A robot's battery hangs in a bay that opens downward, its plug pushed up into a socket in the roof. A screwed cover closes the bay. Something between cover and pack must keep the plug home and stop rattling.
- Gap between cover and pack: 2.4 mm, and 1.6 to 3.2 with the pack's tolerance.
- Pack: 0.4 kg, 37 × 131 mm, its underside formed by round cells lying along its length.
- The cover has cross ribs 1.4 mm high; the two places for this part lie between them, 35 mm long each, in a bay 39 mm wide.
- It must stay on the cover when that is taken off.
- Two per robot, 100,000 a year.

The gap can double from one pack to the next, so the filler has to be soft over a long travel. Self-adhesive foam 4 mm thick is squeezed by 1.6 mm (40%) in the usual gap, by 60% in the smallest and still by 20% in the largest. It therefore always pushes the pack up into its socket.

At 34 × 16 mm the pad spans nearly the whole pack, so it bears on both rows of cells, and it has ample room between the ribs. The round cells, 18.6 mm across, don't press on all of it: in the largest gap each sinks in by 0.8 mm and touches a strip 7.5 mm wide. Two pads then carry the pack's 4 N on 4 × 7.5 × 16 = 480 mm², which is 8.3 kPa, while the foam under the strips is squeezed by only 13% on average. To push the pack up even there, the foam must be a closed-cell grade that resists with about 30 kPa at 25%; at 13% that is some 16 kPa, or 7.7 N, nearly twice the pack's weight.

It is a plain rectangle, cut from sheet with a steel-rule die; the 2 mm corner radii keep its corners from peeling. The adhesive side goes on the cover.

The model, in CadQuery:

```python
"""Battery pad. Takes up the pack's tolerance, and keeps it in its socket."""

import cadquery as cq

result = cq.Workplane("XY").rect(34, 16).extrude(4).edges("|Z").fillet(2)
```
